A hand-driven exercise roller must turn more than one full turn, at least 370 degrees, and then stop softly. A fixed pin alone would stop it within one turn, so a part is wanted between the roller's pin and the frame's stops.

All sizes are from the roller's axis and the frame's face:

- The roller has a hub, 19 mm in diameter, which bridges the 11.2 mm between the frame and a drum.
- From the drum a 6 mm pin, at radius 19 mm, reaches to 3.2 mm from the frame. It must pass freely round the hub.
- On the frame stand two rubber sleeves, 16 mm in diameter and 10 mm long, at radius 32 mm, 140 degrees apart.
- The cord's torque is 0.53 N m. Patients turn at about half a turn a second.
- No lubrication; indoors; 150 a year.

The dog is a ring with one arm. The roller's pin comes round, pushes the arm along, and stops when the arm meets a sleeve.

The ring is 30 mm outside, so the pin, whose inner side runs at 16 mm, passes it with 1 mm to spare. The hole is 19.4 mm, loose on the hub. The arm reaches to 36 mm, past the middle of the sleeves.

Its width costs angle at both contacts, so it is only 8 mm. The pin then loses 2 × 21.6° and the dog itself swings 96°, which gives 360 - 43 + 96 = 413°.

At 10 mm thick it fills the gap with 1.2 mm to spare and cannot tip past pin or sleeve. Under the cord's torque the pin presses with 0.53 / 0.019 = 28 N, which is little for this section.

It is a flat outline, so it is laser-cut from stainless plate and deburred.

CAD program (FreeCAD, mm):

```python
"""Roller dog."""

import math
import FreeCAD as App
import Part
from FreeCAD import Vector

ROLLER_HUB = 19
DOG_T = 10
DOG_R = 15
DOG_W = 8
DOG_L = 36

half = DOG_W / 2
tip_r = 2
root_r = 1

# Root fillet: tangent to the round body and to the side of the arm
root_y = half + root_r
root_x = math.sqrt((DOG_R + root_r) ** 2 - root_y ** 2)
center = Vector(root_x, root_y, 0)
on_body = center * (DOG_R / (DOG_R + root_r))
on_arm = Vector(root_x, half, 0)
root_mid = center + ((on_body - center) + (on_arm - center)).normalize() * root_r

# Rounded corner at the tip of the arm
tip_start = Vector(DOG_L - tip_r, half, 0)
tip_end = Vector(DOG_L, half - tip_r, 0)
diagonal = tip_r * math.sqrt(0.5)
tip_mid = Vector(DOG_L - tip_r + diagonal, half - tip_r + diagonal, 0)


def below(p):
    """The same point on the other side of the X axis."""
    return Vector(p.x, -p.y, p.z)


shape = Part.Wire([
    Part.Arc(on_body, Vector(-DOG_R, 0, 0), below(on_body)).toShape(),
    Part.Arc(below(on_body), below(root_mid), below(on_arm)).toShape(),
    Part.LineSegment(below(on_arm), below(tip_start)).toShape(),
    Part.Arc(below(tip_start), below(tip_mid), below(tip_end)).toShape(),
    Part.LineSegment(below(tip_end), tip_end).toShape(),
    Part.Arc(tip_end, tip_mid, tip_start).toShape(),
    Part.LineSegment(tip_start, on_arm).toShape(),
    Part.Arc(on_arm, root_mid, on_body).toShape(),
])
dog = Part.Face(shape).extrude(Vector(0, 0, DOG_T))
dog = dog.cut(Part.makeCylinder(ROLLER_HUB / 2 + 0.2, DOG_T))

result = dog
Part.show(result)
```
